Background: a small stepper motor turns a telescope mount's base through a toothed belt. This part holds the motor on the base and lets the belt be tightened.

Requirements, measured from the motor's axis and its front face:
- NEMA 17 motor: 22 mm pilot, four M3 threads on a 31 mm square. Its axis is level, 23 mm above the base.
- The belt is 6 mm wide and its middle runs 7 mm in front of the motor's face. It leaves sideways, nearly level, and pulls with up to 50 N.
- The base has two M4 threads, 16 mm in front of the motor's face and 15 mm either side of its axis.
- A wall stands 22.5 mm in front of the motor's face.
- The motor must shift 1 mm either way along the belt.
- Dew; 60 a year.

An angle with one bend does the job: an upright plate for the motor and a foot under the belt. It is laser-cut from 2 mm DC01 steel, bent and powder coated against dew. The belt pulls in the plane of the upright, where sheet is stiffest, so 2 mm is enough for 50 N.

The upright is 44 mm square, just over the motor's 42 mm. The foot is 22 mm long and stops 0.5 mm short of the wall. Its screws lie beyond the belt and either side of the pulley, so a key reaches them from above with the belt on.

The foot's slots run along the belt and give 1 mm of travel each way.

The lower motor holes come within 2 mm of the bend and would distort if cut in the flat. All four are therefore drilled in a jig after bending.

The model, in CadQuery:

```python
"""Azimuth motor bracket. Origin under the motor's axis, on its flange; the slots tighten the belt."""

import cadquery as cq

CLEAR = {2.5: 2.9, 3: 3.4, 4: 4.5, 5: 5.5, 6: 6.6, 8: 9}
AZ_MOTOR_Y = 6.5
AZ_MOTOR_Z = 23
BRACKET_T = 2
AZ_BRACKET_SIZE = (44, 44, 22)  # wide, tall, foot
AZ_BRACKET_SCREWS = ((-15, 22.5), (15, 22.5))  # x from the motor's axis
TAKE_UP = 1  # each way, of every slot that tightens a belt
MOTOR_HOLES = 31
MOTOR_PILOT = 22

t, wide, tall, foot = BRACKET_T, *AZ_BRACKET_SIZE
bracket = (
    cq.Workplane("YZ")
    .polyline([(0, 0), (foot, 0), (foot, t), (t, t), (t, tall), (0, tall)])
    .close()
    .extrude(wide / 2, both=True)
    .edges(cq.selectors.NearestToPointSelector((0, 0, 0)))
    .fillet(2 * t)
    .edges(cq.selectors.NearestToPointSelector((0, t, t)))
    .fillet(t)
)
bracket = (
    bracket.copyWorkplane(cq.Workplane("XZ", origin=(0, 0, AZ_MOTOR_Z)))
    .hole(MOTOR_PILOT + 0.3)
    .copyWorkplane(cq.Workplane("XZ", origin=(0, 0, AZ_MOTOR_Z)))
    .rarray(MOTOR_HOLES, MOTOR_HOLES, 2, 2)
    .hole(CLEAR[3])
)
slots = (
    cq.Workplane("XY")
    .pushPoints([(x, y - AZ_MOTOR_Y) for x, y in AZ_BRACKET_SCREWS])
    .slot2D(2 * TAKE_UP + CLEAR[4], CLEAR[4])
    .extrude(t)
)

result = bracket.cut(slots)
```
